Background: two carriages of a robot share one pair of rails. A switch on the front carriage must tell when the rear one is close behind. This flag, on the rear carriage, is what it senses.

Datum: the middle of the rear carriage's motor shelf, forward positive; heights from the shelf's flat underside.
- The shelf ends 43 mm forward. Two 4.5 mm holes pass through its 15 mm thickness, 14 and 34 mm forward.
- The front carriage's shelf has its underside at the same height and must pass over the flag.
- The switch, 8 mm across, looks down from 1 mm below that underside and senses metal at up to 2 mm. With the arms closest it stands 92 mm forward. It must still respond when they are 60 mm further apart.
- The beam's top lies 9 mm below the shelves.
- Free width: 10 mm to one side of the holes' line, 12 mm to the other.
- Speed: 2 m/s. 300 a year.

The switch must see metal up to 92 + 60 = 152 mm forward, so the flag ends at 156 mm.

Height is the tight dimension. Between shelf and beam there are 9 mm, and the other shelf has to pass over the flag. At its root the flag is 5 mm thick, enough for two M4 threads, and lies flat against its own shelf. From the shelf's edge onward the top is cut down by 2 mm. That leaves a 3 mm tongue that clears the passing shelf by 2 mm, the switch by 1 mm and the beam by 4 mm.

The width of 15 mm covers the switch's 8 mm face and stays within the free space on both sides.

Bright flat mild steel already has good faces, so the part is only sawn, stepped, drilled and tapped in a jig, then zinc-plated. The tongue overhangs 113 mm and sags about 0.01 mm under its own weight.

CAD program (CadQuery, mm):

```python
"""Near flag. From the rear carriage's shelf it reaches under the front one's.

y = 0 is the middle of the rear shelf, and forward is -y. The shelf's underside lies at z = 299, the holes' line at x = -8.
"""

import cadquery as cq

SHELF_W = 86
SHELF_Z0 = 299
NEAR_X = -8
NEAR_SCREW_YS = (-34, -14)
NEAR_FLAG_YS, NEAR_FLAG_W, NEAR_FLAG_T, NEAR_FLAG_STEP = (-156, -6), 15, 5, 2

(y0, y1), z0, step = NEAR_FLAG_YS, SHELF_Z0 - NEAR_FLAG_T, SHELF_Z0 - NEAR_FLAG_STEP

flag = (
    cq.Workplane("YZ", origin=(NEAR_X, 0, 0))
    .polyline([(y0, z0), (y1, z0), (y1, SHELF_Z0), (-SHELF_W / 2, SHELF_Z0), (-SHELF_W / 2, step), (y0, step)])
    .close()
    .extrude(NEAR_FLAG_W / 2, both=True)
)
holes = (
    cq.Workplane("XY", origin=(0, 0, z0))
    .pushPoints([(NEAR_X, y) for y in NEAR_SCREW_YS])
    .circle(4 / 2)
    .extrude(NEAR_FLAG_T)
)

result = flag.cut(holes)
```
